Two of these pins hold the glazing jib to the head of the crane's boom. The owner pulls them by hand to fit a hook.

Each passes through four 10 mm steel plates with reamed 25 mm bores. The outer pair's outside faces are 122 mm apart. The boom's two plates lie just inside them, with 1 mm between neighbours. The joint doesn't turn on the pins.

With a 300 kg pane held far out, the jib's moment puts up to 27 kN across one pin, half at each side. A standard 6 mm lynch pin secures the free end. Expect rain, grit and gloved hands. We need 40 a year.

The pin must slide by hand in a gritty bore, so I take it down to 24.9 mm, which leaves 0.1 mm of play. A 3 mm taper at the tip helps it find the four plates.

Each side carries 13.5 kN. Over the pin's 487 mm² that is 28 MPa in shear. Across the 11 mm between plate centres it bends with at most 150 N m, about 100 MPa. 42CrMo4 bears that easily. Nothing turns on the pin, so it needs no hardening or grinding. It is turned, drilled and zinc plated against rain.

A 34 mm head, 6 mm thick, stops it on one side. On the other it runs 16 mm past the plates, with a 6.2 mm cross hole whose centre lies 6 mm outside the face, and its edge 2.9 mm. At nominal sizes a centre at 3.5 mm would let the lynch pin in and leave less end play, but its edge would be only 0.4 mm clear, which is too little. The two outer plates, hot-rolled, can each be 0.9 mm over their thickness, and paint adds about 0.1 mm on each outside face: 2 mm in all, which would block that hole by 1.6 mm. The 2.9 mm leaves 0.9 mm for error in the plates' spacing, and the 3.1 mm of end play does no harm.

The model, in build123d:

```python
"""Tool pin. Pulled by hand to change the jib for the hook."""

from build123d import *

ADAPTER_X = 51
ADAPTER_T = 10
PIN_HEAD = 6
ADD, CUT = Mode.ADD, Mode.SUBTRACT
X = Vector(1, 0, 0)
BASE = (Align.CENTER, Align.CENTER, Align.MIN)


def rounds(points, along, d, length, mode=ADD):
    with Locations(*[Plane(p, z_dir=along) for p in points]):
        Cylinder(d / 2, length, align=BASE, mode=mode)


def holes(points, along, d, depth):
    rounds(points, along, d, depth, CUT)


def turned(*profile, on=Plane.XY, mode=ADD):
    """A profile of (radius, height) corners, turned about the plane's normal."""
    section = Face(Wire.make_polygon([on.from_local_coords((r, 0, z)) for r, z in profile]))
    revolve(section, Axis(on.origin, on.z_dir), mode=mode)


r, length = (25 - 0.1) / 2, 2 * (ADAPTER_X + ADAPTER_T)
with BuildPart() as pin:
    turned((0, -PIN_HEAD), (16, -PIN_HEAD), (17, 1 - PIN_HEAD), (17, 0), (r, 0), (r, length + 13), (r - 3, length + 16), (0, length + 16))
    holes([(-15, 0, length + 6)], X, 6.2, 30)  # clear of the plates when they and their paint are 2 over size

result = pin.part
```
